At the end of a robot's forearm, the wrist servo lies between two prongs that are open on top. This part locks it there. Datum: elbow axis, x along the forearm, y left, z up.
- Prongs: x 90 to 118.5, y ±19.5, z −12 to 18.
- Servo case between them: from x 99.8 forward, y ±16, top at z 17.55.
- Screw holes in the servo, for 2 mm tapping screws: z 5.2 ±10.25, at x 105.9 on the right and x 102.15 on the left.
- The part goes on from the wrist end before the servo.
- The wrist swings from 110.5° up to 101.5° down about x 134.9, z 5.2. Its ears reach back to x 122.9. Its box begins 20.9 mm from that axis and is 29.6 mm high, with edges rounded to 6.5 mm. Toward the left ear it changes: 20.9 mm from the axis, its height falls evenly from 29.6 mm at y 9 to 12.4 mm at y 27, and from y 15 it begins nearer the axis, at 17.9 mm by y 27.
- Load: 0.37 N·m in use, 2.9 N·m at stall. The servo needs air.
- One for each arm, 1000 arms a year; the design changes yearly.

Torque tries to lift the servo's tail out of the open prongs, so the part is a closed sleeve with a roof. It is PLA, printed on end: the layers run round the sleeve, and no support is needed. That also avoids tooling for a shape that changes.

The sleeve is as long as the prongs, 28.5 mm, and ends 4.4 mm short of the wrist's ears. It has 0.15 mm of play a side. A pad under the roof reaches down to z 17.55 and keeps the servo on its ledges.

The outside is up to 48.8 mm wide, which gives side walls of 4.75 mm. Four 2 × 10 screws have their heads sunk there and clamp sleeve, prongs and servo together.

Eight diamond vents in the roof let heat out. The edge toward the wrist has a 1.2 mm chamfer, because the wrist's box comes within 0.3 mm of it at both ends of the swing. With a square edge, the box would strike the underside by 0.3 mm. Prints can vary by almost as much as this gap, so swing the first one to both ends by hand. The left side leans in and ends in a rib along the top.

The part in FreeCAD (millimetres):

```python
"""Wrist motor holder."""

import math
import FreeCAD as App
import Part
from FreeCAD import Vector

WRIST_X, WRIST_Z = 134.9, 5.2
SERVO_W = 24.7
SERVO_DECK = 16
MOUNT_PITCH = 20.5
MOUNT_TOP = 29
MOUNT_REAR = 32.75
SMALL_CLEAR = 2.2
SMALL_POCKET = 4.2
SMALL_LENGTH = 8
SMALL_SEAT = 19.5  # a servo screw's head, from the servo's middle: 4.5 of thread in the case
CHEEK_HALF = 19.5  # half the width over the prongs on which the sleeve sits
LONG_LENGTH = 10  # these screws draw sleeve, prongs and servo together
LONG_SEAT = SMALL_SEAT + LONG_LENGTH - SMALL_LENGTH
FIT = 0.15  # a side, where a servo or sleeve slides in
LEAD_IN = 0.5
SOFT = 1  # length of the pad's slopes, and its distance from the elbow end
THROUGH = 120
COLLAR_EDGE = 1.5
SLEEVE_W = 48.8
VENT, VENT_ALONG, VENT_ACROSS = 5.4, 10.5, 8.2  # diamond holes in the roof, 2 x 4
ARM_R = 12
FORE_L = 118.5
SLEEVE_X, SLEEVE_Z, SLEEVE_CHAMFER, SLEEVE_NOSE, PRONG_TOP = 90, (-14.5, 20), 3, 1.2, 18
SLEEVE_RIB = [(SLEEVE_W / 2, 13, 10), (22.5, 21.5, 1.5), (18.5, 21.5, 1.5), (16.5, SLEEVE_Z[1], 1.5)]  # the left side leans in and ends in a rib along the top


def polygon(points):
    return Part.Face(Part.makePolygon(points + points[:1]))


def outline(corners, x):
    """A face in y and z at x through the corners, each rounded to its radius."""
    points = [Vector(x, y, z) for y, z, radius in corners]
    arcs = []
    for i, (y, z, radius) in enumerate(corners):
        point = points[i]
        back = (points[i - 1] - point).normalize()
        ahead = (points[(i + 1) % len(points)] - point).normalize()
        angle = back.getAngle(ahead) / 2
        reach = radius / math.tan(angle)
        middle = point + (back + ahead).normalize() * (radius / math.sin(angle) - radius)
        arcs.append((point + back * reach, middle, point + ahead * reach))
    edges = []
    for arc, following in zip(arcs, arcs[1:] + arcs[:1]):
        edges.append(Part.Arc(*arc).toShape())
        edges.append(Part.LineSegment(arc[2], following[0]).toShape())
    return Part.Face(Part.Wire(edges))


def teardrop(x, y, z, d):
    """A round hole's face at y with a point toward +x, that prints lying without support."""
    r = d / 2
    k = r * math.sqrt(0.5)
    upper, lower, tip = Vector(x + k, y, z + k), Vector(x + k, y, z - k), Vector(x + 2 * k, y, z)
    return Part.Face(Part.Wire([
        Part.Arc(upper, Vector(x - r, y, z), lower).toShape(),
        Part.LineSegment(lower, tip).toShape(),
        Part.LineSegment(tip, upper).toShape(),
    ]))


def diamond(x, y, length, width):
    return polygon([Vector(x + length / 2, y, 0), Vector(x, y + width / 2, 0), Vector(x - length / 2, y, 0), Vector(x, y - width / 2, 0)])


def grid(du, dv, nu, nv, centre=(0, 0)):
    return [(centre[0] + du * (i - (nu - 1) / 2), centre[1] + dv * (j - (nv - 1) / 2)) for i in range(nu) for j in range(nv)]


TOP_MOUNTS = grid(0, MOUNT_PITCH, 1, 2, (WRIST_X - MOUNT_TOP, WRIST_Z))
REAR_MOUNTS = grid(0, MOUNT_PITCH, 1, 2, (WRIST_X - MOUNT_REAR, WRIST_Z))


def servo_screws(seat):
    """Clearance holes and head pockets for the small screws in the servo's tail."""
    tools = []
    for way, places in ((-1, TOP_MOUNTS), (1, REAR_MOUNTS)):
        for x, z in places:
            tools.append(Part.makeCylinder(SMALL_CLEAR / 2, seat - SERVO_DECK, Vector(x, way * SERVO_DECK, z), Vector(0, way, 0)))
            tools.append(teardrop(x, way * seat, z, SMALL_POCKET).extrude(Vector(0, way * THROUGH / 4, 0)))
    return tools


def at_x(part, value):
    """The edges that lie in the plane at value along x."""
    return [e for e in part.Edges if all(abs(v.X - value) < 1e-4 for v in e.Vertexes)]


half, (low, high), cut = SLEEVE_W / 2, SLEEVE_Z, SLEEVE_CHAMFER
length = FORE_L - SLEEVE_X
corners = [(cut - half, high), (-half, high - cut), (-half, low + cut), (cut - half, low), (half - cut, low), (half, low + cut)]
sleeve = outline([*SLEEVE_RIB, *[(y, z, COLLAR_EDGE) for y, z in corners]], SLEEVE_X).extrude(Vector(length, 0, 0))
sleeve = sleeve.makeChamfer(LEAD_IN, at_x(sleeve, SLEEVE_X))
sleeve = sleeve.makeChamfer(SLEEVE_NOSE, at_x(sleeve, FORE_L))

wall, floor, roof = CHEEK_HALF + FIT, -ARM_R - FIT, PRONG_TOP + FIT
sleeve = sleeve.cut(Part.makeBox(length, 2 * wall, roof - floor, Vector(SLEEVE_X, -wall, floor)))
mouth = [
    e for e in at_x(sleeve, SLEEVE_X)
    if abs(e.CenterOfMass.y) < wall + 0.01 and floor - 0.01 < e.CenterOfMass.z < roof + 0.01
]
sleeve = sleeve.makeChamfer(2 * FIT, mouth)

# a pad under the roof keeps the servo down on the prongs' ledges
case = WRIST_Z + SERVO_W / 2
pad_half = SERVO_DECK - 2 * FIT
pad = [(SLEEVE_X + SOFT, roof), (SLEEVE_X + 2 * SOFT, case), (FORE_L - SOFT, case), (FORE_L, roof)]
pad = polygon([Vector(x, -pad_half, z) for x, z in pad]).extrude(Vector(0, 2 * pad_half, 0))
sleeve = sleeve.fuse(pad).removeSplitter()

vents = grid(VENT_ALONG, VENT_ACROSS, 2, 4, ((SLEEVE_X + FORE_L) / 2, 0))
for x, y in vents:
    sleeve = sleeve.cut(diamond(x, y, VENT, VENT).extrude(Vector(0, 0, THROUGH)))
for tool in servo_screws(LONG_SEAT):
    sleeve = sleeve.cut(tool)

result = sleeve.removeSplitter()
Part.show(result)
```
